- Grips and throws a mini tennis ball (38 mm, 14 g, felt, often damp) between two rollers that spin opposite ways.
- Roller axes are 74 mm apart and fixed.
- It goes on a metal hub with a rim 30 mm across and 12 mm wide.
- Speed: 6,000 rpm for about two seconds a throw.
- The ball should leave at 6 m/s, which takes about 5 N of grip from each roller.
- Balls vary in size and wear down, and the axes cannot give.
- Indoor temperatures, dog saliva.
- Two in each launcher, 20,000 in a year.

Since the axes cannot give, the tyre must, and it has to grip damp felt. Soft natural rubber of 40 Shore A does both, pressed and cured as a plain ring.

The outside is 40 mm as moulded and about 40.8 mm once the ring is stretched over its hub, which leaves a gap of about 33 mm, so a new ball is squeezed by about 5 mm. About 5 mm of rubber on each side takes up part of that squeeze and the scatter between balls.

The bore is 29 mm, 3% under the hub, so the ring goes on stretched. That alone would not hold it. At 17.7 mm mean radius the rubber runs at 11.1 m/s, and the hoop stress is 950 × 11.1² = 0.12 MPa. On a modulus of about 1.5 MPa it grows by 8% and lifts off. It is therefore bonded as well. The outer edges have 0.6 mm chamfers.

The part in CadQuery (millimetres):

```python
"""Roller tyre. Rubber of 40 Shore A, which takes a part of the ball's squeeze. Its bore is 3 % under the hub. It is stretched on and bonded, or it would lift off at speed."""

import cadquery as cq

ROLLER_D = 40
ROLLER_W = 12
TYRE_T = 5

bore, half = ROLLER_D / 2 - TYRE_T - 0.5, ROLLER_W / 2
tyre = (
    cq.Workplane("XZ")
    .polyline([
        (bore, -half),
        (ROLLER_D / 2 - 0.6, -half),
        (ROLLER_D / 2, 0.6 - half),
        (ROLLER_D / 2, half - 0.6),
        (ROLLER_D / 2 - 0.6, half),
        (bore, half),
    ])
    .close()
    .revolve(360, (0, 0, 0), (0, 1, 0))
)

result = tyre
```
